- The inboard half of a toy robot's hollow left leg. It closes the leg, holds one side of the ankle and hides two leads.
- Datum: the hip's crank pin on the seam plane; x outward, y rear, z up. The part lies at negative x.
- Outer half: meets it at x = 0. It has ribbed sockets for 2.6 mm pins, 2.8 mm deep, at (y, z) = (-16, -46) and (-4, -62).
- Ankle: at z = -85. The boot's 3.6 mm stud reaches x = -15.7.
- Boot: its side is at x = -13.7 and its crown 12 mm above the ankle. When the robot stands, the leg leans back 5.3° over the level boot; from there it rocks 3.5° further back and 5° forward.
- Leads: two of 0.9 mm rise from the boot's crown near y = 5 and must leave inboard, above the calf.
- The other leg has a loop that comes to x = -18.4 near z = -64.
- Load: 17 N at the ankle in a fall. 100,000 a year.

Closing the leg round the boot's studs makes the ankle without a separate pin. This half therefore ends in a saddle, turned 5.3° so that it sits level over the boot, with a fork on the inboard side and a 3.9 mm hole for the stud. The saddle clears the boot by 0.6 mm at the side and 2.4 mm on top, which lets it rock. Its wall is 1.4 mm, so a fall presses on the hole with 17/(3.6 × 1.4) = 3.4 MPa, little for ABS. The outside stays at x = -15.7, at least 2.7 mm from the other leg's loop.

Above the saddle, the calf and knee are a hollow shell with 1.6 mm walls. Two pegs on posts press into the outer half and need no screws.

The leads pass through a notch in the saddle at y = 5, run up inside the calf and leave through a second notch, 3.4 mm wide, at its top.

The hollow, the pegs and the notches all draw across the seam, so the shell is moulded on that parting without slides.

CAD program (FreeCAD, mm):

```python
"""Left inner leg."""

import math
import FreeCAD as App
import Part
from FreeCAD import Vector

LIMB_WALL = 1.6
DRAFT = 0.8
LEAD_IN = 0.3
PEG, PEG_LENGTH = 2.6, 2.8
THROW = 4


def polar(radius, degrees, about=(0, 0)):
    return about[0] + radius * math.cos(math.radians(degrees)), about[1] + radius * math.sin(math.radians(degrees))


def bearing(a, b):
    return math.degrees(math.atan2(b[1] - a[1], b[0] - a[0]))


GUIDE_AT = (-4, -30.5)
CRANK_ANGLE = 101.5
LEG_LENGTH = 85
ANKLE_HEIGHT = 11.5
CRANK_PIN_AT = polar(THROW, CRANK_ANGLE)
LEG_ANGLE = bearing(CRANK_PIN_AT, GUIDE_AT) + 90
SEAM_X = 22.2
LEFT_KNEE, LEFT_KNEE_HEIGHT = [(-21.5, -34, 5), (-9, -34, 5), (-8, -50, 10), (3, -62, 5), (1, -74, 3), (-9, -74, 4), (-24.5, -55, 14)], 7.5
CALF, CALF_HEIGHT = [(-8, -49, 7), (8, -49, 7), (13.5, -64, 12), (9.5, -78, 4), (-10, -78, 4)], 12
LEG_PEGS = [(-16, -46), (-4, -62)]
SADDLE_HALF, SADDLE_WALL, SADDLE_GAP, FORK_R = 13.2, 1.4, (0.6, 2.4), 7.5
LEAD_WAY = 3.4
LEAD_Y = 5
LEAD_EXIT_Y = 8
BOOT_X = 23.5
BOOT_WIDTH = 30
BOOT_HEIGHT = 21.5
SOLE_Z = (0.5, 2.0)
STUD = 3.6


def spot(axis, level, u, v):
    return Vector(*{"X": (level, u, v), "Y": (u, level, v), "Z": (u, v, level)}[axis])


def contour(corners, axis, level, inset=0.0):
    """A closed wire through the corners, with their radii, moved inward by inset."""
    points = [Vector(c[0], c[1], 0) for c in corners]
    sense = math.copysign(1, sum(a.cross(b).z for a, b in zip(points, points[1:] + points[:1])))
    bends = []
    for k, point in enumerate(points):
        before, after = (point - points[k - 1]).normalize(), (points[(k + 1) % len(points)] - point).normalize()
        turn = math.atan2(before.cross(after).z, before.dot(after))
        point = point + Vector(0, 0, sense).cross(before + after) * (inset / (1 + before.dot(after)))
        radius = max(corners[k][2] - inset * math.copysign(1, turn * sense), 0.2) if corners[k][2:] and corners[k][2] else 0
        reach, bulge = radius * math.tan(abs(turn) / 2), radius / math.cos(turn / 2) - radius
        bend = (point - before * reach, point + (after - before).normalize() * bulge, point + after * reach) if radius else (point,)
        bends.append([spot(axis, level, p.x, p.y) for p in bend])
    edges = []
    for bend, following in zip(bends, bends[1:] + bends[:1]):
        if len(bend) == 3:
            edges.append(Part.Arc(*bend).toShape())
        if (following[0] - bend[-1]).Length > 1e-6:
            edges.append(Part.LineSegment(bend[-1], following[0]).toShape())
    return Part.Wire(edges)


def spread(rim, count):
    """Points at equal steps along a closed wire of lines and arcs."""
    edges, points = rim.Edges, []
    step = sum(edge.Length for edge in edges) / count
    for k in range(count):
        distance = k * step
        for edge in edges:
            if distance <= edge.Length:
                break
            distance -= edge.Length
        first, last = edge.ParameterRange
        points.append(edge.valueAt(first + (last - first) * distance / edge.Length))
    return points


def prism(corners, axis, start, end, draft=0.0):
    """An outline extruded along an axis. With draft it narrows from start."""
    if not draft:
        return Part.Face(contour(corners, axis, start)).extrude(spot(axis, end - start, 0, 0))
    inset = abs(end - start) * math.tan(math.radians(draft))
    return Part.makeLoft([contour(corners, axis, start), contour(corners, axis, end, inset)], True, True)


def peg(at):
    step = PEG_LENGTH - LEAD_IN
    shank = Part.makeCylinder(PEG / 2, step, Vector(0, *at), Vector(1, 0, 0))
    tip = Part.makeCone(PEG / 2, PEG / 2 - LEAD_IN, LEAD_IN, Vector(step, *at), Vector(1, 0, 0))
    return shank.fuse(tip)


def limb(corners, height_max, full, wall=0.0, count=18):
    """Half of a long limb on an outline in x = 0, lofted along Z through arched sections and rounded at both ends."""
    points = spread(contour(corners, "Z", 0, wall), 400)
    low, high = min(p.y for p in points), max(p.y for p in points)
    sections = []
    for k in range(count + 1):
        z = low + 0.3 + (high - low - 0.6) * (1 - math.cos(math.pi * k / count)) / 2
        edge = [a.x + (b.x - a.x) * (z - a.y) / (b.y - a.y)
                for a, b in zip(points, points[1:] + points[:1]) if (a.y < z) != (b.y < z)]
        middle, half, height = (max(edge) + min(edge)) / 2, (max(edge) - min(edge)) / 2, height_max - wall
        height *= math.sqrt(1 - max(1 - min(z - low, high - z) / height, 0) ** 2)
        vault = []
        for angle in (math.pi * j / 12 for j in range(13)):
            size = (abs(math.cos(angle)) ** full + math.sin(angle) ** full) ** (-1 / full)
            rise = size * math.sin(angle)
            vault.append(Vector(0.2 - (height + 0.2) * rise, middle + (half - 0.04 * rise * height) * size * math.cos(angle), z))
        curve = Part.BSplineCurve()
        curve.interpolate(Points=vault, Parameters=[float(j) for j in range(13)])
        sections.append(Part.Wire([curve.toShape(), Part.LineSegment(vault[-1], vault[0]).toShape()]))
    loft = Part.makeLoft(sections, True, False, False, 8)
    return loft.common(Part.makeBox(30, 200, 200, Vector(-30, -100, -100))).Solids[0]


def mound(corners, height_max, full=2.6, wall=0.0, count=36):
    """A sculpted swelling on an outline in x = 0, lofted through shrinking rings.
    full: 2 is an egg, 5 nearly a box. With wall it gives the room inside."""
    points = spread(contour(corners, "Z", 0, wall), count)
    middle = Part.Face(contour(corners, "Z", 0)).CenterOfMass
    height = height_max - wall
    rings = []
    for k in range(10):
        angle = math.pi / 2 * k / 10
        size = (math.cos(angle) ** full + math.sin(angle) ** full) ** (-1 / full)
        across, rise = size * math.cos(angle), size * math.sin(angle)
        ring = [middle + (p - middle) * (across * (1 - 0.04 * rise * height / (p - middle).Length)) for p in points]
        ring = [Vector(-rise * height, p.x, p.y) for p in ring]
        curve = Part.BSplineCurve()
        curve.interpolate(Points=ring, PeriodicFlag=True, Parameters=[float(j) for j in range(count + 1)])
        rings.append(Part.Wire([curve.toShape()]))
    return Part.makeLoft([*rings, Part.Vertex(Vector(-height, middle.x, middle.y))], True, False, False, 8)


SADDLE_PLACE = App.Placement(Vector(0, 0, -LEG_LENGTH), App.Rotation(Vector(1, 0, 0), -LEG_ANGLE))  # level when the robot stands


def arch(grow):
    """Half of the vault over the boot, inward of the seam."""
    base = SOLE_Z[1] - ANKLE_HEIGHT
    side, top = BOOT_X - SEAM_X - (BOOT_WIDTH / 2 + SADDLE_GAP[0] + grow), base + BOOT_HEIGHT + SADDLE_GAP[1] + grow
    vault = prism([(0, base), (side, base), (side + 1.2, top - 0.25, 11.5 + grow), (0, top)], "Y", -30, 30)
    return vault.transformed(SADDLE_PLACE.toMatrix())


def saddle_top():
    """The level floor on which a leg's hollow ends, over the vault."""
    top = SOLE_Z[1] - ANKLE_HEIGHT + BOOT_HEIGHT + SADDLE_GAP[1] + SADDLE_WALL + 0.1
    floor = prism([(1, 0), (-20, 0), (-20, top + 0.3), (1, top)], "Y", -30, 30)
    return floor.transformed(SADDLE_PLACE.toMatrix())


def leg_post(at):
    """The foot of a peg in the inner shell."""
    radius, length = (PEG + 0.8) / 2, 16
    return Part.makeCone(radius, radius + length * math.tan(math.radians(DRAFT)), length, Vector(1, *at), Vector(-1, 0, 0))


def fork():
    """The saddle's outline from the side."""
    half, tip = SADDLE_HALF, FORK_R
    corners = [(-half, 22), (half, 22), (half, 9, 12), (tip - 0.3, -tip, tip - 0.8), (0.3 - tip, -tip, tip - 0.8), (-half, 9, 12)]
    return prism(corners, "X", 0, -22, DRAFT).transformed(SADDLE_PLACE.toMatrix())


def leg_forms(wall=0.0):
    """The swellings of the leg's inner shell."""
    return [limb(LEFT_KNEE, LEFT_KNEE_HEIGHT, 3, wall), mound(CALF, CALF_HEIGHT - 1.5, 2.4, wall)]


def lead_exit():
    """The notch by which the leads leave the top of the calf."""
    return Part.makeBox(2.8, 3.4, 10, Vector(-2.8, LEAD_EXIT_Y - 1.7, -57.5))


solid_parts = [saddle_top(), *(leg_post(at) for at in LEG_PEGS)]
knee, calf = leg_forms()
shell = knee.fuse(calf).removeSplitter()
for room in leg_forms(LIMB_WALL):
    shell = shell.cut(room.cut(solid_parts))
shell = shell.removeSplitter()
shell = shell.fuse(arch(SADDLE_WALL).common(fork()).Solids[0]).removeSplitter()
shell = shell.cut(arch(0))
shell = shell.cut(Part.makeCylinder((STUD + 0.3) / 2, 25, Vector(0, 0, -LEG_LENGTH), Vector(-1, 0, 0)))
shell = shell.cut(Part.makeBox(LEAD_WAY / 2, 4.4, 7, Vector(-LEAD_WAY / 2, LEAD_Y - 2.2, -73)))  # the leads' way through the saddle
shell = shell.fuse([peg(at) for at in LEG_PEGS]).removeSplitter()
shell = shell.cut(lead_exit())

result = shell.removeSplitter()
Part.show(result)
```
